Cables leave a robot's shoulder post and enter its swinging arm on the pivot. This part leads them across, sealed to IP67 against coolant. 400 a year.

Datum: pivot axis y; points are (x,z), z up.

- Post: flat at y=−112. Cable hole Ø44 at (212,−207), O-ring 50x3 in the post. M6 threads at (183,−237), (241,−236), (172,−196), (252,−197), for screws with bonded washers Ø11 under their heads. Ø6 pins at (164,−217), round, and (260,−217), diamond.
- Arm: turns −105 to 150°. Face at y=−182; its lid, beyond radius 130, reaches y=−199. Behind the face its lower end sweeps radius 165; turned 105° toward +x, its underside runs from (127,−110) to (528,−195).
- Seal ring, bore Ø150, pressed on from y=−184 to −166.
- Lid at y=−213, M5 at (65,84), (−47,95), (−106,0), (−53,−92), (39,−116), (104,−165), (141,−220), (218,−256), (277,−200), (236,−161), (162,−98), (118,−11). Cable clip, M5 at (122,−86), its screw coated with thread seal.
- Loads: harness, seal drag, knocks.

The part is a curved, hollow duct that carries little load, so it is sand cast in A356 and milled only where it mates. It stays open toward the lid, so a hand can guide the harness round and clamp it. The clip's thread runs right through the 11 mm wall to the wet side, so its screw must never go in without its thread seal.

The back lies at y = −202, 3 mm outside the arm's lid. Round the pivot a hub steps in to −184, 2 mm from the arm's face, and ends in a 150.08 mm spigot onto which the seal ring is pressed. From there the body sweeps down into a flared foot with walls of about 7 mm, which thicken to about 15 mm at the corner nearest the pivot.

The foot is 14 mm thick under its four M6 screws. These stand outside the O-ring, so the bonded washers keep coolant from passing their heads into the duct. Two pin holes place it, because the seal ring must run true to the arm's pivot and clearance holes alone would let it shift.

Three lugs inside the hub, each with an 8.5 mm hole, clamp the casting to its fixture, so both sides can be milled with nothing in the cutter's way.

The model, in CadQuery:

```python
"""Shoulder bridge."""

import math
import cadquery as cq

J2_FORWARD, J2_HEIGHT = 150, 540
STOCK = 2.5  # on the faces of castings that are machined
DRAFT = 2
LEAD_IN = 0.5
PITCH = {5: 0.8}
TAP_DRILL = {5: 4.2}
CLEARANCE = {6: 6.6}
NEAR, FAR = -1, 1  # the way out of a face, along y
CENTRE, SEAM = (0, 0), 53


class Hub(tuple):
    """A circle (u, v, r) in an outline; a plain (u, v, r) is a corner with its radius."""


def polar(r, angle, centre=CENTRE):
    return centre[0] + r * math.cos(math.radians(angle)), centre[1] + r * math.sin(math.radians(angle))


def bolt_circle(d, count, first=0, centre=CENTRE):
    return [polar(d / 2, first + 360 * k / count, centre) for k in range(count)]


def heading(a, b):
    """The direction of the tangent from circle a to circle b; a hollow has a negative radius."""
    return math.atan2(b[1] - a[1], b[0] - a[0]) - math.asin((b[2] - a[2]) / math.dist(a[:2], b[:2]))


def circles(outline):
    """The circle of each hub and corner of an outline, which runs anticlockwise."""
    pegs = [c if isinstance(c, Hub) else (*c[:2], 0) for c in outline]
    found = []
    for k, corner in enumerate(outline):
        if not isinstance(corner, Hub):
            come, go = heading(pegs[k - 1], pegs[k]), heading(pegs[k], pegs[(k + 1) % len(pegs)])
            half = math.remainder(go - come, math.tau) / 2
            r = math.copysign(corner[2], half)
            corner = (*polar(r / math.cos(half), math.degrees(come + half) + 90, corner), r)
        found.append(tuple(corner))
    return found


def arcs(outline, inset=0):
    """Start, middle and end of each arc of an outline, set in by inset."""
    rings = [(u, v, r - inset) for u, v, r in circles(outline)]
    found = []
    for k, ring in enumerate(rings):
        come, go = heading(rings[k - 1], ring), heading(ring, rings[(k + 1) % len(rings)])
        sweep = (go - come) % math.tau if ring[2] > 0 else -((come - go) % math.tau)
        found.append([polar(ring[2], math.degrees(come + sweep * t) - 90, ring) for t in (0, 0.5, 1)])
    return found


def contour(outline, level=0, inset=0):
    """An outline as a wire of arcs and lines."""
    bends = arcs(outline, inset)
    path = cq.Workplane("XZ", origin=(0, level, 0)).moveTo(*bends[0][0])
    for a, b in zip(bends, bends[1:] + bends[:1]):
        path = path.threePointArc(a[1], a[2]).lineTo(*b[0])
    return path.close()


def rounded(outline):
    return [Hub(ring) for ring in circles(outline)]


def mixed(first, last, share):
    """The outline that lies this far from one outline toward another with the same corners."""
    rows = [[p + (q - p) * share for p, q in zip(a, b)] for a, b in zip(first, last)]
    return [Hub(row) if isinstance(a, Hub) else tuple(row) for a, row in zip(first, rows)]


def dome(outline, rim, top):
    """A block with drafted walls from rim to top."""
    lean = abs(top - rim) * math.tan(math.radians(DRAFT))
    wires = [contour(outline, rim).val(), contour(outline, top, lean).val()]
    return cq.Workplane(obj=cq.Solid.makeLoft(wires, True))


def flare(first, last, start, end, inset=0):
    """A trumpet from one outline to another that has the same corners."""
    wires = [
        contour(mixed(first, last, 0.7 * t**3 + 0.3 * t), start + (end - start) * t, inset + 2 * (1 - t)).val()
        for t in (0, 0.2, 0.4, 0.6, 0.8, 1)
    ]
    return cq.Workplane(obj=cq.Solid.makeLoft(wires))


def turned(profile, points=(CENTRE,)):
    """A solid of revolution along y at each point, from a profile of (radius, level)."""
    c, s = polar(1, SEAM)
    plane = cq.Plane(origin=(0, 0, 0), xDir=(c, 0, s), normal=(-s, 0, c))
    body = cq.Workplane(plane).polyline(profile).close().revolve(360, (0, 0, 0), (0, 1, 0))
    return body.newObject([body.val().translate(cq.Vector(u, 0, v)) for u, v in points])


def boss(d, root, tip, points=(CENTRE,), draft=DRAFT):
    """A drafted boss, d across at its tip."""
    foot = d / 2 + abs(tip - root) * math.tan(math.radians(draft))
    return turned([(0, root), (foot, root), (d / 2, tip), (0, tip)], points)


def sunk(side, level, points, profile):
    """Room turned at each point, from a profile of (radius, height over the face)."""
    return turned([(r, level + side * high) for r, high in profile], points)


def faced(side, level, reach=400):
    return cq.Workplane("XZ", origin=(0, level, 0)).rect(4000, 4000).extrude(-side * reach)


def bored(side, floor, d, points=(CENTRE,), reach=400):
    """A round recess."""
    return sunk(side, floor, points, [(0, 0), (d / 2, 0), (d / 2, reach), (0, reach)])


def spigot(side, floor, d, around, tip, reach=400):
    """A round pilot with a lead-in at its tip, cleared out to the diameter around."""
    r, depth = d / 2, abs(tip - floor)
    profile = [(r, 0), (around / 2, 0), (around / 2, reach), (r - LEAD_IN, reach), (r - LEAD_IN, depth), (r, depth - LEAD_IN)]
    return sunk(side, floor, [CENTRE], profile)


def drill_point(d):
    return d / 2 / math.tan(math.radians(59))


def drilled(side, level, points, d, depth):
    return sunk(side, level, points, [(0, -depth - drill_point(d)), (d / 2, -depth), (d / 2, 4), (0, 4)])


def stepped(side, level, points, d, depth, core, under):
    """A hole of diameter d over a deeper core hole."""
    profile = [(0, -under - drill_point(core)), (core / 2, -under), (core / 2, -depth), (d / 2, -depth), (d / 2, 4), (0, 4)]
    return sunk(side, level, points, profile)


def reamed(side, level, points, d, depth):
    return stepped(side, level, points, d, depth, d - 0.2, depth + 1.5)


def tapped(side, level, points, size, depth):
    return stepped(side, level, points, size, depth, TAP_DRILL[size], depth + 3 * PITCH[size])


PIN_D, PIN_LENGTH, PIN_SHANK = 6, 16, 8.5  # a diamond pin, and how much of it is pressed in


def shifted(points, by):
    return [(u + by[0], v + by[1], *rest) for u, v, *rest in points]


FROM_J2 = (J2_FORWARD, -J2_HEIGHT)
BRIDGE_PAD, BRIDGE_FOOT_GRIP = -112, 14
BRIDGE_FOOT = shifted([(-2, 366, 20), (6, 277, 26), (108, 277, 34), (136, 366, 24)], FROM_J2)
BRIDGE_WAY = shifted([(62, 333)], FROM_J2)
BRIDGE_WAY_D = 44
BRIDGE_FOOT_SCREWS = shifted([(33, 303), (91, 304), (22, 344), (102, 343)], FROM_J2)
BRIDGE_PINS = shifted([(14, 323), (110, 323)], FROM_J2)
BRIDGE_HUB = -184
BRIDGE_BACK = -202
BRIDGE_TIP = -166
SHOULDER_OUTLINE = [Hub((0, 0, 116)), (82, -144, 150), (154, -266, 40), (262, -266, 42), (298, -190, 34), (164, -100, 210)]
FOOT_FLARE = [(96, -141, 24), (156, -264, 34), (260, -264, 39), (296, -179, 22)]
SHOULDER_JOINT = -213
SHOULDER_SCREWS = [polar(106, angle) for angle in (52, 116, 180, 240)] + [(39, -116), (104, -165), (141, -220), (218, -256), (277, -200), (236, -161), (162, -98), (118, -11)]
SHOULDER_SEAL, SHOULDER_CLIP = (160, 190, 12), (104, -104)
TRACK_WALL = 5
TRACK_BORE = SHOULDER_SEAL[0] - 2 * TRACK_WALL
TRACK_FIT = 0.08
CLIP_TAB = 26
FIXTURE_HOLE = 8.5
BRIDGE_LUG, BRIDGE_LUG_TURN = (-190, -180), 15
SHOULDER_CLIP_TURN = 45

# Holes in three lugs inside the bridge's hub: they clamp the casting while it is machined
BRIDGE_FIXTURE = bolt_circle(TRACK_BORE - 32, 3, BRIDGE_LUG_TURN)


def shoulder_bridge_outside():
    return (
        dome(SHOULDER_OUTLINE, SHOULDER_JOINT - STOCK, BRIDGE_BACK)
        .union(boss(227, BRIDGE_BACK - 4, BRIDGE_HUB + STOCK))
        .union(boss(TRACK_BORE + 2 * STOCK, BRIDGE_HUB - 4, BRIDGE_TIP + STOCK))
        .union(flare(rounded(BRIDGE_FOOT), rounded(FOOT_FLARE), BRIDGE_PAD + STOCK, BRIDGE_BACK - 3))
    )


def shoulder_bridge_rooms():
    top = SHOULDER_JOINT - STOCK - 8
    foot = (
        flare(BRIDGE_FOOT, FOOT_FLARE, BRIDGE_PAD - BRIDGE_FOOT_GRIP - 2, top, 7)
        .cut(boss(15, BRIDGE_PAD, top - 2, SHOULDER_SCREWS[5:10], draft=1.2))
        .union(boss(BRIDGE_WAY_D, -140, BRIDGE_PAD + 25, BRIDGE_WAY))
    )
    hub = (
        turned([(0, top), (97, top), (96, -193), (69, -193), (68, BRIDGE_TIP + 25), (0, BRIDGE_TIP + 25)])
        .edges("%CIRCLE")
        .filter(lambda e: abs(e.radius() - 96) < 0.01)
        .fillet(5)
        .edges("%CIRCLE")
        .filter(lambda e: abs(e.radius() - 69) < 0.01)
        .fillet(4)
    )
    reach = TRACK_BORE / (TRACK_BORE - 32)
    for u, v in BRIDGE_FIXTURE:
        lug = contour([Hub((u, v, 9)), Hub((reach * u, reach * v, 13))], BRIDGE_LUG[0]).extrude(BRIDGE_LUG[0] - BRIDGE_LUG[1])
        hub = hub.cut(lug)
    return foot, hub


SHOULDER_BRIDGE_CUTS = [
    drilled(NEAR, BRIDGE_LUG[0], BRIDGE_FIXTURE, FIXTURE_HOLE, BRIDGE_LUG[1] - BRIDGE_LUG[0] + 1),
    faced(FAR, BRIDGE_PAD),
    bored(FAR, BRIDGE_TIP, TRACK_BORE + 14),
    spigot(FAR, BRIDGE_HUB, TRACK_BORE + TRACK_FIT, 228 + 6, BRIDGE_TIP),
    drilled(FAR, BRIDGE_PAD, BRIDGE_FOOT_SCREWS, CLEARANCE[6], BRIDGE_FOOT_GRIP + 3),
    reamed(FAR, BRIDGE_PAD, BRIDGE_PINS, PIN_D, PIN_LENGTH - PIN_SHANK + 0.5),
    faced(NEAR, SHOULDER_JOINT),
    bored(NEAR, BRIDGE_PAD - BRIDGE_FOOT_GRIP, 12, BRIDGE_FOOT_SCREWS),
    tapped(NEAR, SHOULDER_JOINT, SHOULDER_SCREWS + [polar(CLIP_TAB, SHOULDER_CLIP_TURN, SHOULDER_CLIP)], 5, 13),
]

bridge = shoulder_bridge_outside()
for room in shoulder_bridge_rooms():
    bridge = bridge.cut(room)
for cut in SHOULDER_BRIDGE_CUTS:
    bridge = bridge.cut(cut, clean=False)

result = bridge
```
